- The wide lower part of a desk lamp's shade. It spreads the light and hides the bulb.
- Datum: the lower edge of the cap above it, on the shade's axis.
- Cap: steel, 64.4 mm inside and straight for 26 mm up, with vents from 26.5 mm. At the back it has a flat, its inner face 30.7 mm from the axis. The dome is joined inside it for good.
- A stem with a 6 mm square neck passes through the flat, 11.5 mm above the datum, and clamps both sheets.
- The lamp holder, 38 mm across, goes up through the dome at assembly.
- Bulb: 60 mm across, its end 58 mm below the datum, to be wholly inside.
- No wider than 200 mm. The arm's springs allow it 200 g.
- Hands hold it by the rim, so no sharp edge. White, indoors, 100,000 a year.

Weight at the end of an arm decides the sheet: DC01, 0.5 mm. The surface is about 46,500 mm², so the dome weighs 46,500 × 0.5 × 7.85 mg/mm³ = 183 g. At 0.8 mm it would be 292 g.

A neck of 64.2 mm slips into the cap with 0.1 mm to spare round the curve and lies against its flat. It is 23 mm high, which gives a lap for spot welds, doubles the wall at the stem and stays below the vents. The flat has a 6.3 mm square hole for the stem. The neck's top keeps a narrow ledge round a 54 mm hole, through which the holder passes.

Below the cap the wall swells on a 105 mm arc. Over its rim the dome is 174 mm across, and it ends 76 mm down, 18 mm past the bulb. The rim is curled outward through 305° round a 1 mm radius, which hides the raw edge and stiffens the thin sheet.

It is too deep for one draw, so it is drawn in stages with an anneal, then pierced, trimmed and curled. Powder coat follows the welding.

CAD program (CadQuery, mm):

```python
"""Dome."""

import math

import cadquery as cq

CAP_D = 66
CAP_H = 89
CAP_T, DOME_T = 0.8, 0.5
CAP_BACK = 31.5  # from the axis to a flat up the cap's back, which seats the stem and the strain relief
DOME_D, DOME_H, DOME_R = 174, 76, 105
LIP_R, LIP_ARC = 1, 305  # the rim is curled outward until its edge lies against the wall
NECK_H, NECK_HOLE, NECK_PLAY, NECK_LEDGE = 23, 54, 0.1, 1.5  # the lap for the spot welds, which also doubles the wall at the stem
STEM_Z = 11.5
STEM_HOLE = 6.3
FAR = 400

SKIRT = cq.Vector(DOME_D / 2 - 2 * LIP_R - DOME_T, LIP_R + DOME_T - DOME_H)  # where the curl starts


def dome_solid(inset):
    """All that lies inside the dome's outer face, or a sheet further in."""
    neck, back, bend = CAP_D / 2 - CAP_T - NECK_PLAY, CAP_T + inset - CAP_BACK, SKIRT + cq.Vector(0, 3)
    shoulder = cq.Vector(neck, -0.5)
    chord = bend - shoulder
    rise = math.sqrt(DOME_R**2 - (chord.Length / 2) ** 2)
    centre = (shoulder + bend) * 0.5 - cq.Vector(-chord.y, chord.x).normalized() * rise

    def on_dome(x):
        return (x, centre.y + math.sqrt((DOME_R - inset) ** 2 - (x - centre.x) ** 2))

    x0, x1 = neck - inset, SKIRT.x - inset
    outline = (
        cq.Workplane("XY")
        .moveTo(0, SKIRT.y)
        .lineTo(x1, SKIRT.y)
        .lineTo(*on_dome(x1))
        .threePointArc(on_dome((x0 + x1) / 2), on_dome(x0))
        .lineTo(x0, NECK_H - inset)
        .lineTo(0, NECK_H - inset)
        .close()
        .val()
    )
    profile = cq.Sketch().face(outline)
    for point, r in (
        ((x0, NECK_H - inset, 0), 3 - inset),
        ((*on_dome(x0), 0), 2 + inset),
        ((*on_dome(x1), 0), 20 - inset),
    ):
        profile = profile.reset().vertices(cq.selectors.NearestToPointSelector(point)).fillet(r)
    solid = cq.Workplane("XZ").placeSketch(profile.reset()).revolve()

    ledge = -NECK_LEDGE - inset
    flat = (
        cq.Workplane("XZ")
        .moveTo(-DOME_D, ledge)
        .lineTo(back + ledge, ledge)
        .tangentArcPoint((back, 0), relative=False)
        .lineTo(back, CAP_H)
        .lineTo(-DOME_D, CAP_H)
        .close()
        .extrude(FAR, both=True)
    )
    return solid.cut(flat)  # the neck follows the cap's flat


def rim(arc=LIP_ARC):
    """The rim's bead."""
    centre = SKIRT + cq.Vector(LIP_R, 0)

    def at(r, turn):
        angle = math.radians(180 + turn)
        return (centre.x + r * math.cos(angle), centre.y + r * math.sin(angle))

    inner, outer = LIP_R, LIP_R + DOME_T
    return (
        cq.Workplane("XZ")
        .moveTo(*at(inner, 0))
        .threePointArc(at(inner, arc / 2), at(inner, arc))
        .lineTo(*at(outer, arc))
        .threePointArc(at(outer, arc / 2), at(outer, 0))
        .close()
        .revolve()
    )


neck_hole = cq.Workplane("XY", origin=(0, 0, NECK_H)).circle(NECK_HOLE / 2).extrude(2, both=True)
stem_hole = cq.Workplane("XY").box(6, STEM_HOLE, STEM_HOLE).translate((-CAP_BACK, 0, STEM_Z))

result = (
    dome_solid(0)
    .cut(dome_solid(DOME_T))
    .union(rim())
    .cut(neck_hole)
    .cut(stem_hole)
)
```
